A plastic air duct sits on the flat steel deck of a sweeper and leads filtered air to the fan, under slight suction. The gasket seals the joint. The duct's flange measures 388 × 434 mm outside and its opening 354 × 402 mm. Six M4 screws pass through steel spacer rings, 7 mm across and 2 mm thick, which set the gap; from the flange's centre they lie at ±187 mm across and at −164, 6 and 176 mm along. The duct comes off only for service. 1,500 a year.

The spacers fix the gap at 2 mm, so the free choice is how soft and how thick the seal should be. I take 3 mm polyurethane foam, which the screws squeeze by a third. That takes up an uneven formed flange without bending it between screws.

The frame covers the whole flange, 17 mm wide at the sides and 16 mm at the ends, and does not reach into the air's way. Six holes of 7.2 mm drop over the spacers; they leave more than 6 mm of unbroken foam on the inside, where the seal matters.

It is cut in one piece on a steel-rule die, so there are no joints to leak. An adhesive back holds it on the deck while the duct is fitted or removed.

CAD program (build123d, mm):

```python
"""Plenum gasket."""

import math
from build123d import *

SIDES = (1, -1)
Z = Vector(0, 0, 1)


def outline(points, inset=0):
    """A face from corners (u, v) or (u, v, radius), moved inward by inset."""
    corners = [(Vector(p[0], p[1]), p[2] if len(p) > 2 else 0) for p in points]
    turn = math.copysign(1, sum(a.cross(b).Z for (a, _), (b, _) in zip(corners, corners[1:] + corners[:1])))
    runs = []
    for (before, _), (here, radius), (after, _) in zip(corners[-1:] + corners, corners, corners[1:] + corners[:1]):
        into, away = (here - before).normalized(), (after - here).normalized()
        here = here + Z.cross(into + away) * (turn * inset / (1 + into.dot(away)))
        bend = math.atan2(into.cross(away).Z, into.dot(away))
        radius = max(radius - inset * turn * math.copysign(1, bend), 0.3) if radius else 0
        leg = radius * math.tan(abs(bend) / 2)
        runs.append((here - into * leg, here + (away - into).normalized() * (radius / math.cos(bend / 2) - radius), here + away * leg))
    edges = []
    for (start, middle, end), (following, _, _) in zip(runs, runs[1:] + runs[:1]):
        edges += [Edge.make_three_point_arc(start, middle, end)] if (end - start).length > 1e-6 else []
        edges += [Edge.make_line(end, following)] if (following - end).length > 1e-6 else []
    face = Face(Wire(edges))
    return face if face.normal_at().Z > 0 else -face


def oblong(width, height, radius=0, u=0, v=0):
    return [(u + a * width / 2, v + b * height / 2, radius) for a, b in ((1, -1), (1, 1), (-1, 1), (-1, -1))]


PLENUM_SCREWS = [(s * 187, y) for y in (-166, 4, 174) for s in SIDES]


def circles(*groups):
    """Round holes from groups of (diameter, places), as one sketch."""
    with BuildSketch() as holes:
        for diameter, places in groups:
            with Locations(*places):
                Circle(diameter / 2)
    return holes.sketch


def flat_piece(corners, thickness, *holes, windows=()):
    with BuildPart() as piece:
        with BuildSketch():
            add(outline(corners))
            for cut in [*map(outline, windows), *([circles(*holes)] if holes else [])]:
                add(cut, mode=Mode.SUBTRACT)
        extrude(amount=thickness)
    return piece.part


PLENUM_Y = -2
PLENUM_SIZE = (388, 434)
GASKET_T, PLENUM_SPACER = 3, (4.3, 7, 2)  # the gasket is squeezed down to its spacers

result = flat_piece(oblong(*PLENUM_SIZE), GASKET_T, (PLENUM_SPACER[1] + 0.2, [(x, y - PLENUM_Y) for x, y in PLENUM_SCREWS]), windows=[oblong(354, 402, 19)])
```
